The squeegee of our scrubber-dryer gathers water in front of its rear blade, and a hose draws it off through the bar on top. I need the connection between the two.

- Bar: aluminium plate, 19 mm thick, with a through hole of 38 mm.
- Hose cuff: 38 mm bore for a depth of 30 mm, then a step down to 32 mm. It is 46 mm outside and held by a clip.
- Carrier plate: it lies on the bar's top, 4.8 mm thick, and the bar slides out of it backwards. Its slot round the connection is 54 mm wide, and the cuff must stay above the plate.

The air is at up to 10 kPa below atmosphere and carries water, grit and detergent. Staff will tug the hose: take 200 N sideways at the top. We build 120 robots a year.

This is a round part in small numbers, so I turn it from bar. It is 6061 aluminium, because it is welded into an aluminium bar; a weld is tight and can't work loose under a tugged hose. Both are then powder-coated together.

A pilot 37.7 mm across and 8 mm long centres it in the 38 mm hole. Above that, a collar of 44 mm and 5 mm height sits on the bar and gives the weld its edge. It clears the carrier's slot by 5 mm a side.

The tube stands 45 mm above the bar. The cuff takes the top 30, so it ends 15 mm up, 10 mm above the carrier plate.

The bore is 32 mm, the same as the hose beyond its step, so hair finds no ledge where the hose begins. The pilot's lower end does leave one of 3 mm in the bar's hole. The wall is 3 mm thick. A 200 N tug bends it with 200 × 45 / 2,680, about 3 MPa.

The model, in FreeCAD:

```python
"""Suction spigot."""

import FreeCAD as App
import Part
from FreeCAD import Vector

EDGE = 0.5
SUCTION_D = 38
SUCTION_BORE = 32
SUCTION_STEPS = [(SUCTION_D - 0.3, -8, 0), (44, 0, 5), (SUCTION_D, 5, 45)]


def stepped(steps, edge=EDGE):
    """Half section of a shaft along z from its steps (diameter, from, to), with chamfers on its outer corners."""
    points = [(0, steps[0][1])]
    for k, (d, z0, z1) in enumerate(steps):
        r, before, after = d / 2, steps[k - 1][0] if k else 0, steps[k + 1][0] if k + 1 < len(steps) else 0
        points += [(r - edge, z0), (r, z0 + edge)] if edge and before < d else [(r, z0)]
        points += [(r, z1 - edge), (r - edge, z1)] if edge and after < d else [(r, z1)]
    points += [(0, steps[-1][2]), points[0]]
    return Part.Face(Part.makePolygon([Vector(x, 0, z) for x, z in points]))


spigot = stepped(SUCTION_STEPS).revolve(Vector(0, 0, 0), Vector(0, 0, 1), 360)
spigot = spigot.cut(Part.makeCylinder(SUCTION_BORE / 2, 100, Vector(0, 0, -50)))

result = spigot
Part.show(result)
```
